A spin coater needs a chuck for substrates of 50 to 90 mm, including the 50.8 mm wafer with its 15.9 mm flat. Heights in mm from the spindle's seat face:

- Spindle nose: 9.97 diameter, 15 high, rising from a 13 mm seat face. An O-ring at +5 stands out to 10.4.
- Drive slot: 3 wide, from +7.5 to the top, with a vee mouth. Torque 0.12 N m.
- Suction arrives through the nose's 5 mm bore, 60 kPa below ambient.
- Below: a slinger 25.5 across with its top at −0.5; a nut 38 across, top at −8.4; a bowl neck 40 across, top at −13.4. Resist must drip outside these.
- Bowl rim at +31; the substrate should lie well below it.
- Load: 20 g, 0.5 off centre, at 8,500 rpm.
- Changed by hand. Resist, acetone. 500 a year.

The face must lie inside the wafer's flat, which is 24.1 from the centre. A 46 mm face leaves 1.1 there. Its outer land is 3.5 wide, so suction acts on 39 mm: 72 N at 60 kPa. The off-centre load is 0.02 × 0.0005 × 890² = 8 N, which needs a friction of only 0.11.

6061 is light and turns well. The face is lapped, then anodised. Two ring grooves, six spokes and a centre well, all 0.5 deep, spread the suction from a 3 mm port.

The 10 mm socket is 15.5 deep, so the chuck lands on the seat face and not on the nose's end. A cross hole at +10 takes a pressed 2.5 mm pin, 1.25 clear of the slot's bottom.

A skirt 46 across and 43 inside hangs to −11.5. It reaches past the nut's top and overhangs the neck, so drips fall into the bowl. The face stands at +19.5, 11.5 below the rim.

The part in build123d (millimetres):

```python
"""Medium chuck. z = 0 is the floor of its socket, 15.5 above the spindle's seat face."""

import math
from build123d import *

EDGE = 0.3  # broken edges
PORT_D = 3
CHUCK_LAND = 3.5
MEDIUM_CHUCK_D, MEDIUM_CHUCK_RIM = 46, 3  # wafer chuck 50.8, for substrates from 50; 70 N
CHUCK_FACE, CHUCK_DISC, CHUCK_WAIST, CHUCK_BORE_L = 4, 5, 20, 15.5
CHUCK_SKIRT_D, CHUCK_SKIRT_WALL, CHUCK_SKIRT_H = 46, 1.5, 13
CHUCK_SKIRT_DROP, CHUCK_SKIRT_RISE = 11.5, 2
CHUCK_HEM_Z, CHUCK_DISC_Z = -CHUCK_BORE_L - CHUCK_SKIRT_DROP, CHUCK_FACE - CHUCK_DISC
CHUCK_ROOF_Z = CHUCK_HEM_Z + CHUCK_SKIRT_H + CHUCK_SKIRT_RISE
PIN_Z = -5.5
PIN_HOLE = 2.48
GROOVE_W, GROOVE_DEPTH, GROOVE_PITCH = 1.5, 0.5, 7
GROOVE_SPOKES, GROOVE_WELL = 6, 5
SPINDLE_LEAD_W = 0.5
SPINDLE_LEAD_L = 1.2
SOCKET_D = 10


def outline(corners):
    """A sketch through corners (x, y), each rounded if it has a third number."""
    with BuildSketch() as sketch:
        Polygon([corner[:2] for corner in corners], align=None)
        for x, y, radius in (corner for corner in corners if len(corner) == 3):
            fillet(sketch.vertices().sort_by_distance((x, y))[0], radius)
    return sketch.face()


def bevel(d, z, across, along):
    """The two corners of a chamfer where diameter d meets the face at z: on the face, then on the diameter."""
    return [(d / 2 + across, z), (d / 2, z + along)]


CHUCK_HEM = bevel(CHUCK_SKIRT_D, CHUCK_HEM_Z, -EDGE, EDGE)
CHUCK_ROOF = [(CHUCK_SKIRT_D / 2, CHUCK_HEM_Z + CHUCK_SKIRT_H), (CHUCK_WAIST / 2, CHUCK_ROOF_Z)]
CHUCK_RECESS = [(CHUCK_SKIRT_D / 2 - CHUCK_SKIRT_WALL, z) for z in (CHUCK_HEM_Z, -CHUCK_BORE_L)]
CHUCK_SOCKET = [*bevel(SOCKET_D, -CHUCK_BORE_L, SPINDLE_LEAD_W, SPINDLE_LEAD_L), (SOCKET_D / 2, 0)]


def groove_radii(d, land):
    """The rings on a face of d, from its outer land inward."""
    outer = d / 2 - land - GROOVE_W / 2
    return [outer - k * GROOVE_PITCH for k in range(math.ceil((outer - GROOVE_WELL) / GROOVE_PITCH))]


d = MEDIUM_CHUCK_D
rim = MEDIUM_CHUCK_RIM
land = CHUCK_LAND

rings = groove_radii(d, land)
with BuildPart() as chuck:
    disc = [(CHUCK_WAIST / 2, CHUCK_DISC_Z), (d / 2, CHUCK_FACE - rim), (d / 2, CHUCK_FACE), (0, CHUCK_FACE), (0, 0)]
    revolve(Plane.XZ * outline(CHUCK_HEM + CHUCK_ROOF + disc + CHUCK_SOCKET[::-1] + CHUCK_RECESS[::-1]), Axis.Z)
    chamfer(chuck.edges().filter_by(GeomType.CIRCLE).sort_by(Axis.Z)[-1], EDGE)
    Hole(PORT_D / 2)
    with BuildSketch(Plane.XY.offset(CHUCK_FACE)):
        for radius in rings:
            Circle(radius + GROOVE_W / 2)
            Circle(radius - GROOVE_W / 2, mode=Mode.SUBTRACT)
        with PolarLocations(max(rings) / 2, GROOVE_SPOKES):
            Rectangle(max(rings), GROOVE_W)
        Circle(GROOVE_WELL / 2)
    extrude(amount=-GROOVE_DEPTH, mode=Mode.SUBTRACT)
    with Locations(Pos(0, 0, PIN_Z) * Rot(90, 0, 0)):
        Hole(PIN_HOLE / 2)

result = chuck.part
```
